Please design the lid for an 81-place cryovial box. Heights are measured up from the rim on which it lands.

- **Rim:** 133 mm square, one corner bevelled 5.5 mm, with thumb notches in its ±X sides.
- **PC collar inside that rim:** 129.7 mm square at the rim, 8 mm high, narrowing 1 degree a side, top edge rounded 0.5 mm, same corner bevelled 4.5 mm.
- **Vials:** nine by nine at 14.2 mm pitch, tops up to 24 mm, sometimes leaning.
- **Rack:** 135 mm wide, 27.9 mm above the rim.

Staff read places with the lid on. It goes on one way only, comes off by hand below 15 N and should carry the 4.2 N box beneath it. A stack puts up to 60 N on top. Nitrogen at -196 °C must pass through; the open autoclave reaches 121 °C. Moulds have no inside moving cores, and only undercuts of a few tenths of a millimetre strip off. Volume: 200,000 a year.

Places must be read through it, so it is clear PC, injection moulded in a polished tool. Eight raised lines each way, 0.1 mm high, mark the rows and columns.

The tray is 26.1 mm high with a 1.1 mm top, which leaves 25 mm over the rim for the vials. Its 1.4 mm skirt clears the collar by 0.25 mm a side, and the bevelled corner admits one position of four.

Four tapered ribs press the collar's ±X faces by 0.5 mm. They run to the ceiling, so they need no undercut. Four 0.3 mm pads centre the lid the other way and strip off the core. With a press of only 0.35 mm I estimate 6 N of hold, which friction and moulding scatter can take below 4.2 N, so such a lid couldn't be relied on to carry the box. Hold grows with the press, so 0.5 mm gives about 6 × 0.5 / 0.35 = 8.6 N, which can halve and still carry the box, and is well below 15 N. Until mouldings have shown that hold, cold as well as warm, lift the box by its base.

Thumb notches lie in the ±Y sides, away from those below. Eight inner ribs have sloping ends that steer a leaning cap aside. Four 5 mm vents and four edge slots pass nitrogen.

CAD program (CadQuery, mm):

```python
"""Lid, drawn upside down: its top is at z = 0 and the rim on which it lands at z = 26.1.

On the box, this program's +X points to the box's -Y, and its +Y to the box's -X.
"""

import math
import cadquery as cq

SIZE, INSIDE_H = 133, 50  # cryobox
WALL, FLOOR = 1.4, 1.1
TRAY_H = INSIDE_H / 2 + FLOOR  # closed, 0.2 over the cryobox's 52: a floor of 1 fills only at the press's limit
DRAFT, FINE_DRAFT = 1, 0.5
CORNER_R, EDGE_R = 2.5, 1.5
INNER_CORNER_R, INNER_EDGE_R = 1.2, 0.5
LEAD_IN = 0.5  # inside the rim
BEVEL = 5.5  # keys the corner at place 1
NOTCHED, PLAIN = (0, 180), (90, 270)  # the walls of a tray
NOTCH_W, NOTCH_H = 26, 2.7  # thumb notch in two opposite rims
VENT_D, VENT_AT = 5, 40.5
SLOT_L, SLOT_W, SLOT_AT = 38, 1.5, 62.5  # warp relief
RIB_T, RIB_OUT, RIB_RAMP = 1.4, 2.5, 5
PAD_L, PAD_H, PAD_DOWN = 14.5, 4, 6  # the pads that centre the lid between its notched walls, below its rim
PAD_OUT, PAD_RAMP = 0.3, 1  # low enough to strip off the core
GRIP, GRIP_W, GRIP_DOWN = 0.5, 2, 3  # four low ribs in the lid's plain walls press the collar, from this far below the rim
LINE_L, LINE_W, LINE_H = 118, 0.6, 0.1
CELLS, PITCH = 9, 14.2
PLAY = 0.25  # a side, between the collar and either tray
COLLAR_UP = 8  # above the base's rim
RIB_PLAY = 0.5  # between the collar's top and the lid's ribs
RIB_AT, PAD_AT, GRIP_AT = 1.5 * PITCH, 3 * PITCH, 3.5 * PITCH


def slope(angle):
    return math.tan(math.radians(angle))


def facing_down(z):
    """Turned over about the diagonal through the bevel."""
    return cq.Plane(origin=(0, 0, z), xDir=(0, -1, 0), normal=(0, 0, -1))


def keyed(size, radius):
    """A square whose bevel keeps the same distance from the rim as its sides."""
    return (
        cq.Sketch()
        .rect(size, size)
        .vertices("<X and >Y")
        .chamfer(BEVEL - (SIZE - size) * (1 - math.sqrt(0.5)))
        .reset()
        .vertices()
        .fillet(radius)
        .reset()
    )


def on_wall(z, inward=0):
    """A point of a section through a tray's +X wall, from its inner face."""
    return SIZE / 2 - WALL - (TRAY_H - z) * slope(DRAFT) - inward, z


def bar(section, length):
    return cq.Workplane("XZ").polyline(section).close().extrude(length / 2, both=True)


def pairs(feature, at, walls):
    """A feature of the +X wall, twice on each of those walls."""
    pattern = cq.Workplane()
    for wall in walls:
        for y in (-at, at):
            pattern = pattern.union(feature.translate((0, y, 0)).rotate((0, 0, 0), (0, 0, 1), wall))
    return pattern


def ribs(top, ramp=0):
    """Eight tapered ribs that rise from the floor; their ends slope down from the wall by ramp."""
    reach = RIB_OUT + RIB_T
    section = [on_wall(top), on_wall(top - ramp, reach), on_wall(FLOOR, reach), on_wall(FLOOR, -WALL / 2)]
    rib = (
        cq.Workplane("XY", origin=(SIZE / 2 - WALL, 0, FLOOR))
        .slot2D(2 * RIB_OUT + RIB_T, RIB_T)
        .extrude(top, taper=FINE_DRAFT)
        .intersect(bar(section, 2 * RIB_T))
    )
    return pairs(rib, RIB_AT, NOTCHED + PLAIN)


def grips():
    """They run up from the ceiling, so they need no undercut, and end in a ramp that leads the collar in."""
    section = [on_wall(TRAY_H - 2 * LEAD_IN), on_wall(TRAY_H - GRIP_DOWN, PLAY + GRIP), on_wall(FLOOR, PLAY + GRIP), on_wall(FLOOR, -WALL / 2)]
    grip = (
        cq.Workplane("XY", origin=(0, 0, FLOOR))
        .rect(2 * SIZE, GRIP_W)
        .extrude(TRAY_H, taper=FINE_DRAFT)
        .intersect(bar(section, 2 * GRIP_W))
    )
    return pairs(grip, GRIP_AT, PLAIN)


def tray_outside():
    return (
        cq.Workplane(facing_down(TRAY_H))
        .placeSketch(keyed(SIZE, CORNER_R))
        .extrude(TRAY_H, taper=DRAFT)
        .faces("<Z")
        .edges()
        .fillet(EDGE_R)
    )


def tray(holes_at):
    """The shell of base and lid."""
    room = (
        cq.Workplane(facing_down(TRAY_H))
        .placeSketch(keyed(SIZE - 2 * WALL, INNER_CORNER_R))
        .extrude(TRAY_H - FLOOR, taper=DRAFT)
        .faces("<Z")
        .edges()
        .fillet(INNER_EDGE_R)
    )
    lead_in = (
        cq.Workplane(facing_down(TRAY_H))
        .placeSketch(keyed(SIZE - 2 * (WALL - LEAD_IN), INNER_CORNER_R + LEAD_IN))
        .extrude(2 * LEAD_IN, taper=45)
    )
    notches = (
        cq.Workplane("YZ", origin=(0, 0, TRAY_H))
        .polyline([
            (-NOTCH_W / 2, 0),
            (-NOTCH_W / 2 + NOTCH_H, -NOTCH_H),
            (NOTCH_W / 2 - NOTCH_H, -NOTCH_H),
            (NOTCH_W / 2, 0),
        ])
        .close()
        .extrude(SIZE, both=True)
    )
    vents = cq.Workplane().rarray(2 * holes_at, 2 * holes_at, 2, 2).circle(VENT_D / 2).extrude(FLOOR)
    slots = cq.Workplane().polarArray(SLOT_AT, 0, 360, 4).slot2D(SLOT_L, SLOT_W, 90).extrude(FLOOR)
    return tray_outside().cut(room).cut(lead_in).cut(notches).cut(vents).cut(slots)


top, low = TRAY_H - PAD_DOWN, TRAY_H - PAD_DOWN - PAD_H
pad = [on_wall(low + PAD_OUT, PAD_OUT), on_wall(low), on_wall(top), on_wall(top - PAD_RAMP, PAD_OUT)]
lines = (
    cq.Workplane(facing_down(0))
    .rarray(1, PITCH, 1, CELLS - 1)
    .rect(LINE_L, LINE_W)
    .extrude(LINE_H, taper=45)
    .rarray(PITCH, 1, CELLS - 1, 1)
    .rect(LINE_W, LINE_L)
    .extrude(LINE_H, taper=45)
)
lid = (
    tray(VENT_AT)
    .union(ribs(TRAY_H - COLLAR_UP - RIB_PLAY, RIB_RAMP))  # their ramps steer a leaning cap aside
    .union(grips())
    .union(pairs(bar(pad, PAD_L), PAD_AT, NOTCHED))
    .union(lines)  # the index that places are read by: engraved in the tool, without its numbers
)

result = lid
```
